The guard before a 1,780 mm radiator fan is made of two slotted steel half discs, 5 mm thick, which seat on a ring of 1,810 mm bore. Each half needs a stiffener on its fan side, so that a person who leans on it with 500 N cannot push it toward the blades. An unslotted upright strip 30 mm wide is kept for it, centred 288 mm from the fan's axis. The stiffener has to pass inside the ring's bore, and the blades turn about 120 mm behind the plate; keep at least 50 mm from them under load. It sits in a fast, warm air stream. Yearly need: 120.

Depth toward the fan gives the stiffness, and width would only block air. So the rib is rectangular tube 40 x 20 x 2 mm in S235, set on its narrow side and welded to the plate. Its 20 mm width leaves 5 mm of the plain strip on each side for the weld.

At 288 mm from the axis the ring's bore allows a half height of about 854 mm at the rib's outer side. I saw the tube to 1,680 mm, so its corners clear the ring by about 14 mm.

500 N in the middle of a span of some 1,716 mm gives 0.21 kN m, or about 100 MPa, and the rib bends by 5 to 6 mm. It stands 40 mm deep, so around 74 mm remain to the blades. Stock tube only needs a saw cut at each end.

CAD program (build123d, mm):

```python
"""Fan guard rib."""

from build123d import *

def both(half):
    return (-half, half)


CUT = Mode.SUBTRACT
GUARD_RIB = (40, 20, 1680, 2)


def block(x, y, z, radius=0, axis=Axis.Z, mode=Mode.ADD):
    """A block between the given limits, with its edges along axis rounded."""
    with BuildPart() as feature:
        with Locations((min(x), min(y), min(z))):
            Box(max(x) - min(x), max(y) - min(y), max(z) - min(z), align=Align.MIN)
        if radius:
            fillet(feature.edges().filter_by(axis) if axis else feature.edges(), radius)
    add(feature.part, mode=mode)


def box_tube(x, y, z, wall, axis=None):
    """Rectangular hollow section with corners of twice the wall; it runs along its longest size unless axis is given."""
    axis = axis or (Axis.X, Axis.Y, Axis.Z)[(x, y, z).index(max(x, y, z))]
    dx, dy, dz = (wall * (1 - along) for along in axis.direction)
    with BuildPart() as part:
        block(both(x / 2), both(y / 2), (0, z), 2 * wall, axis)
        block(both(x / 2 - dx), both(y / 2 - dy), (dz, z - dz), wall, axis, CUT)
    return part.part


result = box_tube(*GUARD_RIB)
```
